Needed 1,200 times a year, this part shuts a golf trolley's drive board off from splashes (IP44) under a flat aluminium plate. Taking the middle of the plate's underside as datum, the board measures 150 x 92 mm with its lower face 4.6 mm down and plugs and cable bends below it; M3 fixing threads lie at (±84, ±36), and a foam gasket, 157 x 99 mm outside, 4 wide and 2 thick, must be squeezed to 1.4. Ten cables of 4 to 6 mm, already plugged in when the part goes on, come from behind 40 mm down, 20 to 64 mm to either side, through a slit foam sheet of 146 x 50 x 4 mm that is stuck to the part; the body's floor leaves 55 mm of depth.

Because the cables are in place first, the cover can't have closed holes. Its rear wall has two windows, each 54 mm wide and open at the rim, so the cover slides up past the cables and the slit foam closes round them. A 28 mm web between the windows keeps the wall together, and the foam overlaps them by about 5 mm at each side.

It is a plain box that reaches 52 mm below the plate, with 2 mm walls and 1 degree of draft, injection moulded in ASA, which stands weather without paint. The board clears the walls by 1.5 mm.

Four feet stand outside the box at the fixing points. Each has a round pad that rises 1.4 mm above the rim and meets the plate. The screws therefore tighten on solid plastic, and the gasket gets its set squeeze however hard they are driven.

The part in build123d (millimetres):

```python
"""Controller cover. It hangs under the aluminium plate, whose underside is z = 0; its four feet set the gasket's squeeze."""

import math
from build123d import *

SIDES = (1, -1)  # right, left
WALL = 3  # thickness of the feet
GASKET_GAP = 1.4
CASE, CASE_WALL, CASE_SCREWS = (157, 99, 52), 2, [(s * 84, y) for s in SIDES for y in (-36, 36)]  # the cover of the drive board
CASE_WINDOW = (14, 68, 46)
CUT = Mode.SUBTRACT


def tan(a):
    return math.tan(math.radians(a))


def oblong(w, h, r=0, x=0, y=0):
    return [(x + a * w / 2, y + b * h / 2, r) for a, b in ((-1, -1), (1, -1), (1, 1), (-1, 1))]


def outline(corners, inset=0, at=Plane.XY, eased=False):
    """A closed line through corners (a, b, radius), moved in by inset (one number, or one a corner). Eased corners are parabolas that start "radius" from the corner."""
    points, n = [Vector(*c[:2]) for c in corners], len(corners)
    turn = math.copysign(1, sum(points[i - 1].cross(points[i]).Z for i in range(n)))
    ways = [(points[(i + 1) % n] - points[i]).normalized() for i in range(n)]
    moved, backs, bends = [], [], []
    for i, (corner, d) in enumerate(zip(corners, inset if isinstance(inset, list) else [inset] * n)):
        a, b, r = ways[i - 1], ways[i], corner[2] if len(corner) > 2 else 0
        bends.append(math.atan2(a.cross(b).Z, a.dot(b)) * turn)
        moved.append(points[i] + Vector(-a.Y - b.Y, a.X + b.X) * (turn * d / (1 + a.dot(b))))
        slope = math.tan(bends[i] / 2)
        backs.append(r and (max(r - d * slope, 0.4) if eased else max(r * abs(slope) - d * slope, 0.4 * abs(slope))))
    room = [min(1, 0.96 * (moved[(i + 1) % n] - moved[i]).length / (backs[i] + backs[(i + 1) % n] + 1e-9)) for i in range(n)]
    ends, edges = [], []
    for i, p in enumerate(moved):
        back = backs[i] * min(room[i - 1], room[i])
        ends.append((p + (moved[i - 1] - p).normalized() * back, p + (moved[(i + 1) % n] - p).normalized() * back))
    for i, (a, b) in enumerate(ends):
        if backs[i]:
            edges.append(Edge.make_bezier(a, moved[i], b) if eased else Edge.make_tangent_arc(a, moved[i] - a, b))
        edges.append(Edge.make_line(b, ends[(i + 1) % n][0]))
    return Wire(edges).moved(at.location)


def slab(corners, z0, z1, draft=0, inset=0, edge=0, at=Plane.XY):
    """An outline drawn from z0 to z1 off a plane. It narrows by draft degrees, and its far edge is rounded."""
    near = outline(corners, inset, at.offset(z0))
    if draft:
        solid = Solid.make_loft([near, outline(corners, inset + abs(z1 - z0) * tan(draft), at.offset(z1))], ruled=True)
    else:
        solid = Solid.extrude(Face(near), at.z_dir * (z1 - z0))
    if edge:
        solid = solid.fillet(edge, [e for e in solid.edges() if abs(at.to_local_coords(e @ 0.5).Z - z1) < 1e-4])
    return solid


def rod(a, b, d, draft=0):
    """A round from a to b, d across at a. It narrows by draft degrees."""
    a, b = Vector(a), Vector(b)
    length, plane = (b - a).length, Plane(a, z_dir=b - a)
    return Solid.make_cone(d / 2, d / 2 - length * tan(draft), length, plane) if draft else Solid.make_cylinder(d / 2, length, plane)


def post(x, y, z0, z1, d, draft=0):
    return rod((x, y, z0), (x, y, z1), d, draft)


CASE_RIM = oblong(*CASE[:2], 5)


def case_form(inset=0):
    return slab(CASE_RIM, -GASKET_GAP, inset - CASE[2], 1, inset)


def case_windows():
    x0, x1, depth = CASE_WINDOW
    return [slab(oblong(x1 - x0, 12, 0, s * (x0 + x1) / 2, -CASE[1] / 2), -depth, 0, -1) for s in SIDES]


with BuildPart() as cover:
    add(case_form())
    for x, y in CASE_SCREWS:
        add([slab(oblong(12, 10, 3, x - math.copysign(1, x), y), -GASKET_GAP, -GASKET_GAP - WALL, 1), post(x, y, -GASKET_GAP, 0, 8, 1)])
    add([case_form(CASE_WALL), *case_windows(), *[post(x, y, 0, -GASKET_GAP - WALL, 3.4) for x, y in CASE_SCREWS]], mode=CUT)

result = cover.part
```
